Each front leg of a home squat rack ends in a plate that spreads its load and carries a clip-on plastic shoe. Datum: the plate's centre.

- The leg is a steel tube 80 mm wide with a flat underside. With its end cap it starts 24 mm in front of the datum and runs rearwards past the plate. It is welded on.
- The shoe covers the underside and grips the plate's two side edges.
- Some owners fix the rack to concrete with an M10 anchor, put in from above in front of the leg. Allow a 1 kN pull on it.
- The floor pushes up with as much as 900 N.
- Bare feet pass close by.
- Damp garages.
- 20,000 a year.

The plate has to stand out around an 80 mm leg, on both sides for the shoe and in front for the anchor. A 124 mm square leaves 22 mm at each side and 38 mm in front of the end cap. Corners of 32 mm radius keep it from catching feet.

The 11 mm anchor hole lies on the centre line, 45 mm forward of the middle. That is 21 mm from the cap, so a 20 mm washer fits. The anchor's pull sets the thickness: 1 kN × 21 mm = 21 Nm. From the 20 mm washer the pull spreads at about 45°, so at the cap some 20 + 2 × 21 = 62 mm of the width bears it. On 62 × 4² / 6 = 165 mm³ that gives 127 MPa at 4 mm. Ordinary S235 yields at 235 MPa, 1.85 times as much, and is enough. The floor's push is spread over the whole face and matters less.

At 20,000 a year the plate is blanked from strip with its hole, tumbled to break the edges, welded to the leg and powder-coated with it.

The part in FreeCAD (millimetres):

```python
"""Foot plate."""

import FreeCAD as App
import Part
from FreeCAD import Vector

PLATE = 124
PLATE_R = 32
PLATE_T = 4
ANCHOR_D = 11
ANCHOR_Y = -45

plate = Part.makeBox(PLATE, PLATE, PLATE_T, Vector(-PLATE / 2, -PLATE / 2, 0))
corners = [
    e for e in plate.Edges
    if abs(e.Vertexes[0].Z - e.Vertexes[1].Z) > PLATE_T / 2
]
plate = plate.makeFillet(PLATE_R, corners)

# for an M10 floor anchor
anchor = Part.makeCylinder(ANCHOR_D / 2, PLATE_T, Vector(0, ANCHOR_Y, 0))

result = plate.cut(anchor)
Part.show(result)
```
